The control board of a drone's camera mount gives off up to 5 W in a closed plastic case, which needs a top that keeps rain out and gets rid of this heat. The case's rim is 45 mm square with 4 mm bevelled corners, and its centre is the datum. Screws of 2.2 mm pass at ±17.5 mm both ways. The hot chip, 8 x 12 mm, is centred 8 mm to the right, its top 0.8 mm below the rim, and takes a 1 mm soft thermal pad. A plug at the rear rises 3.7 mm above the rim. A carrier plate, 2 mm thick, lies 9 mm above the rim and has an opening of 31 x 27 mm in its middle; 12 mm of free air follow above it. Make 120 a year.

Heat has to pass from one small chip to the outside air, so the cover itself becomes the heat sink. It is milled from 6061-T6, which conducts well, and anodised.

A solid pedestal of 8 x 12 mm comes down from the roof to the rim's level. That leaves 0.8 mm for the 1 mm pad, which is squeezed by 0.2 mm. Round the pedestal the inside is pocketed, leaving a 2 mm roof, 1.6 mm walls and solid corners for the screws. The pockets also clear the plug.

The lid lies flat on the rim without a lip, and a dry joint would let water creep in, from the sides and down the screw holes. So the rim gets a 1 mm bead of silicone sealant all round, which passes the screw holes on their inner side and fills the status lamp's notch in the middle of the front wall. The silicone is a neutral-curing one, as the acid from other kinds attacks copper. The lid is screwed down while the bead is wet, so that only a thin film stays in the joint and the pad is still squeezed. Whoever opens the case later has to cut the bead and lay a new one.

On top stand 56 pins, 2 mm square and 5 mm high, on a 4 mm pitch. They add 56 × 40 = 2,240 mm² to the 31 × 27 = 837 mm² of roof that the carrier leaves open. The field measures 30 x 26 mm and passes the carrier's opening with 0.5 mm all round. Square pins come from crossed slots, cut with one straight tool, and take air from any side. The chip's temperature is still to be tested.

CAD program (FreeCAD, mm):

```python
"""Gimbal lid. Closes the case against rain, on a bead of silicone sealant, and is the controller's heat sink.

The centre of the case's rim is at (0, 0, 65.5). The rear is at +y, and the right at -x.
"""

import FreeCAD as App
import Part
from FreeCAD import Vector

M2_CLEAR = 2.4
PLATE_T = 2
NOSE_Z = 49.5
CORNER_R = 2.2  # inside corners
GIMBAL_Z = -39
DAMPER_H = 12
CASE_W = 45
CASE_SEAM = 65.5
CASE_BEVEL = 4
CASE_ROOF = 2
CASE_TOP = NOSE_Z - DAMPER_H - PLATE_T - GIMBAL_Z
CASE_SCREWS, CASE_BOSS = [(x, y) for y in (-17.5, 17.5) for x in (-17.5, 17.5)], 3.2
CHIP_X = -8
CHIP = (8, 12, 1.5)
GRID_PITCH, GRID_PIN, GRID_H, GRID_COUNT = 4, 2, 5, (8, 7)  # cooling pins on the lid
HEAD_WALL = 1.6


def pocket(x0, x1, y0, y1):
    box = Part.makeBox(x1 - x0, y1 - y0, CASE_TOP - CASE_ROOF - CASE_SEAM, Vector(x0, y0, CASE_SEAM))
    upright = [e for e in box.Edges if abs(e.tangentAt(e.FirstParameter).z) > 0.9]
    return box.makeFillet(CORNER_R, upright)


def case_plan():
    a = CASE_W / 2
    b = a - CASE_BEVEL
    corners = [(a, -b), (a, b), (b, a), (-b, a), (-a, b), (-a, -b), (-b, -a), (b, -a)]
    points = [Vector(x, y, CASE_SEAM) for x, y in corners]
    return Part.Face(Part.makePolygon(points + points[:1]))


def lid_pockets():
    """Four pockets in the lid's underside leave its screw bosses, and a pedestal over the hot chip."""
    wall, boss = CASE_W / 2 - HEAD_WALL, CASE_SCREWS[-1][0] - CASE_BOSS
    return [
        pocket(-wall, CHIP_X - CHIP[0] / 2, -boss, boss),
        pocket(CHIP_X + CHIP[0] / 2, wall, -boss, boss),
        pocket(-boss, boss, -wall, -CHIP[1] / 2),
        pocket(-boss, boss, CHIP[1] / 2, wall),
    ]


lid = case_plan().extrude(Vector(0, 0, CASE_TOP - CASE_SEAM))
for shape in lid_pockets():
    lid = lid.cut(shape)
for x, y in CASE_SCREWS:
    lid = lid.cut(Part.makeCylinder(M2_CLEAR / 2, CASE_TOP - CASE_SEAM, Vector(x, y, CASE_SEAM)))

pins = []
for i in range(GRID_COUNT[0]):
    for j in range(GRID_COUNT[1]):
        x = (i - (GRID_COUNT[0] - 1) / 2) * GRID_PITCH
        y = (j - (GRID_COUNT[1] - 1) / 2) * GRID_PITCH
        pins.append(Part.makeBox(GRID_PIN, GRID_PIN, GRID_H, Vector(x - GRID_PIN / 2, y - GRID_PIN / 2, CASE_TOP)))

result = lid.multiFuse(pins).removeSplitter()
Part.show(result)
```
